Design the support for a suspension arm's pivot under a 520 kg laden warehouse vehicle. It stands on a flat, machinable steel floor plate and holds a 20 mm pin level, 37 mm above that plate; the arm on the pin measures 30.4 mm across its bush flanges and swings 2.5 degrees each way; at one end its underside meets a 3 mm rubber pad that lies in the support, 15 mm above the plate. The pin bears up to 3 kN, and because the arm also carries a drive wheel, the support's direction on the plate sets the wheel's toe and must return after removal. On one side a frame rib stands 42 mm from the arm's middle. Three go into each vehicle, 600 a year.

The pin needs two bores in line and a sole square to them, so I mill the support in one piece from 6061 and ream both cheeks together. A welded bracket would need the same machining after it had distorted.

The cheeks stand 30.8 mm apart, which leaves the arm 0.4 mm of side play. Each is 15.6 mm thick, so 3 kN presses on the bores with 3000/(2 x 15.6 x 20) = 4.8 MPa. They rise to 56 mm, leaving 9 mm of metal over the pin.

The foot is 12 mm thick, which puts the top of the 3 mm pad at the required 15 mm. It measures 96 x 62 mm and runs past the 44 mm long cheeks, so four M8 screws, 72 x 44 mm apart, can be reached from above.

Two 6 mm dowels, 52 mm apart, set the direction. Their holes have 0.03 mm of play, which lets the seat turn by no more than about 0.03 degrees each way.

The part in FreeCAD (millimetres):

```python
"""Pivot seat. The sole on z = 0, the pin along Y."""

import math
import FreeCAD as App
import Part
from FreeCAD import Vector

SIDES = (1, -1)  # left, right
CLEAR = {2.5: 2.9, 3: 3.4, 4: 4.5, 5: 5.5, 6: 6.6, 8: 9}  # clearance holes
EDGE = 0.5  # lead-in chamfers and broken edges
SLIP = 0.03
PIVOT_H = 37
BOSS_T = 24.4
SEAT, SEAT_FOOT, SEAT_CHEEK, SEAT_HOLES = (96, 62, 56), 12, 44, (72, 44)
TOE_DOWEL, SEAT_DOWEL_PITCH = (6, 16), 52  # dowel's diameter and length; the two in a seat, so far apart, set the wheel's toe
PIN_D = 20
BUSH_FLANGE_T = 3
SEAT_GAP = BOSS_T + 2 * BUSH_FLANGE_T + 0.4


def polar(r, count, turn=0, at=(0, 0)):
    return [(at[0] + r * math.cos(a), at[1] + r * math.sin(a)) for a in (math.radians(turn + 360 * k / count) for k in range(count))]


def rectangle(dx, dy, at=(0, 0)):
    return [(at[0] + i * dx / 2, at[1] + j * dy / 2) for i, j in ((-1, -1), (1, -1), (1, 1), (-1, 1))]


def block(dx, dy, dz, y=0):
    """A box standing on z = 0, centred on (0, y)."""
    return Part.makeBox(dx, dy, dz, Vector(-dx / 2, y - dy / 2, 0))


def bore(places, d, deep):
    """Cutters for holes, from each place down."""
    return [Part.makeCylinder(d / 2, deep, Vector(*place), Vector(0, 0, -1)) for place in places]


def level(points, z):
    return [(x, y, z) for x, y in points]


SEAT_PINS = polar(SEAT_DOWEL_PITCH / 2, 2)

foot = block(SEAT[0], SEAT[1], SEAT_FOOT)
cheeks = [block(SEAT_CHEEK, (SEAT[1] - SEAT_GAP) / 2, SEAT[2], side * (SEAT[1] + SEAT_GAP) / 4) for side in SIDES]
seat = foot.multiFuse(cheeks).removeSplitter()

holes = bore(level(rectangle(*SEAT_HOLES), SEAT_FOOT), CLEAR[8], SEAT_FOOT)
holes += bore(level(SEAT_PINS, SEAT_FOOT), TOE_DOWEL[0] + SLIP, SEAT_FOOT)
holes.append(Part.makeCylinder(PIN_D / 2, SEAT[1], Vector(0, -SEAT[1] / 2, PIVOT_H), Vector(0, 1, 0)))
for side in SIDES:
    holes.append(Part.makeCone(PIN_D / 2 + EDGE, PIN_D / 2, EDGE, Vector(0, side * SEAT[1] / 2, PIVOT_H), Vector(0, -side, 0)))
for hole in holes:
    seat = seat.cut(hole)

result = seat
Part.show(result)
```
